Floor of a small robot's head: it joins the head to its neck, and a 0.125 kg phone stands on it. Depth counts back from the face's front, x from the middle.

- Face: rear surface at 3, 4-40 screws at x = ±37.5. The phone fills depths 3 to 13, so nothing may stand up there.
- Rear wall: front surface at 109, slots of 20.3 x 3.3 mm at x = ±50, each with a 4-40 screw.
- Side walls: outer faces at x = ±70; they end above the floor.
- Tabs of 3 mm plates, each 2.7 mm high: neck cheeks at x = 36.1 and -21.8, 26 long, centred at depth 88; phone backing at depth 17.5, 40 wide; phone stops at x = ±62.3, 14 long, centred at depth 19. Each neck cheek and phone stop is held by a 4-40 screw through the middle of its slot; the phone backing has none.
- A 5 mm driver passes at (depth 99.7, x -28.9) and (60.6, 0).
- Phone plugs, 12 mm across, pass at (60.6, 0) and (84, -46).
- The nod servo stalls at 1.2 N m.
- Five a year.

Most neighbours meet this floor through tabs and slots, so it is a 3 mm acrylic plate, laser-cut, with every position set in one operation. It fills the head at 106 x 140 mm.

The face screws are the awkward ones. A 4-40 nut is 6.35 mm across and stands proud of a 3 mm plate, which would lift the phone. I set these nuts 10.5 mm in from the front edge, behind the phone, and cut the screw channels 16.1 mm deep. The rear edge has ordinary tabs with nuts 4 mm in.

The neck's slots are centred 21 mm from the rear wall, so that wall backs the plate close to where the nod torque enters.

Slots are 3.3 mm wide and 0.3 mm longer than their tabs. One 13 mm hole serves both a plug and the driver, a second passes the other plug, and a 6 mm hole takes the driver at the rear.

CAD program (CadQuery, mm):

```python
"""Head bottom. X is the depth from the face's front, Y is the brief's x, and the phone stands on the face at z = 3."""

import math
import cadquery as cq

T, T_TOL = 3.0, 0.2  # acrylic sheet; each sheet is gauged, and only 2.8 to 3.2 is cut
SLOT_PLAY = T_TOL + 0.1
SLOT = T + SLOT_PLAY
TAB, TAB_OUT = 20, T - T_TOL - 0.1  # a tab ends under the face of the thinnest sheet, so that the washer bears on the plate
LEAD_IN = 0.5
POCKET_W, POCKET_L, RELIEF_R = 6.6, 2.8, 0.6  # holds the nut's flats; the face that the nut bears on ends in round reliefs
NUT_IN, LUG_NUT_IN, DEEP_NUT_IN = 4, 6, 10.5  # from a tab's root to its nut; deeper under a lug, and behind the phone
CHANNEL_W, CHANNEL_L = 3.2, {NUT_IN: 9.7, LUG_NUT_IN: 10.5, DEEP_NUT_IN: 16.1}  # each ends 0.6 or more past its screw's tip
PIVOT_NUT_T = 2.8
SLEEVE_L = 4
PIVOT_GAP = PIVOT_NUT_T + (SLEEVE_L - T) / 2  # the cheek floats 0.5 each way, more than two box plates vary
LUG_PITCH = 49.5
DISC_TOP = 17.6
GAP = 28
BOX = GAP + 2 * T
FORK = DISC_TOP + BOX + PIVOT_GAP  # between the cheeks
SEAT = FORK / 2 - DISC_TOP  # middle of the fork to the servo's lugs
FORK_OFF = BOX / 2 - SEAT  # middle of the box to the middle of the fork
NECK_SCREWS_REAR, NECK_SCREWS_FRONT = (-5,), (-20, 20)
HEAD_D = 112
HEAD_SIDE_X = 68.5
FLOOR_Z, FLOOR_SCREW_X = 72.5, 37.5
PHONE_L = 121
PHONE_T = 10
PHONE_GAP = 3
PHONE_BACK = T + PHONE_T + PHONE_GAP + T / 2
STOP_X = PHONE_L / 2 + 0.3 + T / 2
STOP_D = 29
NECK_D = 88
NECK_DROP = 31
NECK_CHEEK_X = (FORK_OFF + (FORK + T) / 2, FORK_OFF - (FORK + T) / 2)  # horn, pivot
NECK_AHEAD = 6  # the yaw axis, ahead of the collar's middle
NECK_SCREWS = [(x, s * LUG_PITCH / 2 - NECK_AHEAD) for s, row in ((-1, NECK_SCREWS_REAR), (1, NECK_SCREWS_FRONT)) for x in row]
DRIVER_D, DRIVER_BEARING = 6, 202
FRONT_WAY = (NECK_D - math.hypot(*NECK_SCREWS[-1]), 0)
REAR_WAY = (NECK_D - math.hypot(*NECK_SCREWS[0]) * math.sin(math.radians(DRIVER_BEARING)),
            math.hypot(*NECK_SCREWS[0]) * math.cos(math.radians(DRIVER_BEARING)))
PLUG_HOLE_D, USB_WAY = 13, (NECK_D - 4, -46)  # pass the phone's plugs through the head's bottom


class Tab:
    def __init__(self, x, y, angle, width=TAB, off=0, nut=NUT_IN):
        self.x, self.y, self.angle = x, y, angle
        self.width, self.off, self.nut = width, off, nut


FLOOR_TABS = [*(Tab(T, s * FLOOR_SCREW_X, 180, 0, nut=DEEP_NUT_IN) for s in (1, -1)), *(Tab(HEAD_D - T, s * 50, 0) for s in (1, -1))]
STOP_TABS = [Tab(STOP_D - 10, FLOOR_Z - T / 2, 90, 14)]
PHONE_BACK_TABS = [Tab(0, FLOOR_Z - T / 2, 90, 40, nut=0)]
NECK_TABS = [Tab(NECK_DROP, 0, 0, 26)]


def tabs(body, sites):
    """Tabs, each with the channel for its screw and the pocket for its nut."""
    for t in sites:
        if t.width:
            tab = cq.Workplane().rect(2 * TAB_OUT, t.width).extrude(T).edges("|Z and >X").chamfer(LEAD_IN)
            body = body.union(tab.rotate((0, 0, 0), (0, 0, 1), t.angle).translate((t.x, t.y, 0)))
        if t.nut:
            channel = (
                cq.Workplane()
                .moveTo(T - CHANNEL_L[t.nut] / 2, t.off)
                .rect(2 * T + CHANNEL_L[t.nut], CHANNEL_W)
                .extrude(T)
                .edges("|Z")
                .fillet(0.5)  # its round corners start no crack
            )
            pocket = cq.Workplane().moveTo(-t.nut - POCKET_L / 2, t.off).rect(POCKET_L, POCKET_W).extrude(T)
            relief = (
                cq.Workplane()
                .moveTo(-t.nut - RELIEF_R, t.off)
                .slot2D(POCKET_W + 2 * RELIEF_R, 2 * RELIEF_R, 90)
                .extrude(T)
            )
            for tool in (channel, pocket, relief):
                body = body.cut(tool.rotate((0, 0, 0), (0, 0, 1), t.angle).translate((t.x, t.y, 0)))
    return body


plate = cq.Workplane().moveTo(HEAD_D / 2, 0).rect(HEAD_D - 2 * T, 2 * HEAD_SIDE_X + T).extrude(T)
plate = tabs(plate, FLOOR_TABS)
plate = (
    plate
    .pushPoints([(NECK_D, x) for x in NECK_CHEEK_X])
    .rect(NECK_TABS[0].width + SLOT_PLAY, SLOT)
    .cutBlind(T)
    .pushPoints([(PHONE_BACK, 0)])
    .rect(SLOT, PHONE_BACK_TABS[0].width + SLOT_PLAY)
    .cutBlind(T)
    .pushPoints([(STOP_TABS[0].x, s * STOP_X) for s in (1, -1)])
    .rect(STOP_TABS[0].width + SLOT_PLAY, SLOT)
    .cutBlind(T)
    .pushPoints([REAR_WAY])
    .circle(DRIVER_D / 2)
    .cutBlind(T)
    .pushPoints([FRONT_WAY, USB_WAY])  # the speaker's lead and the USB lead go up to the phone
    .circle(PLUG_HOLE_D / 2)
    .cutBlind(T)
)

result = plate
```
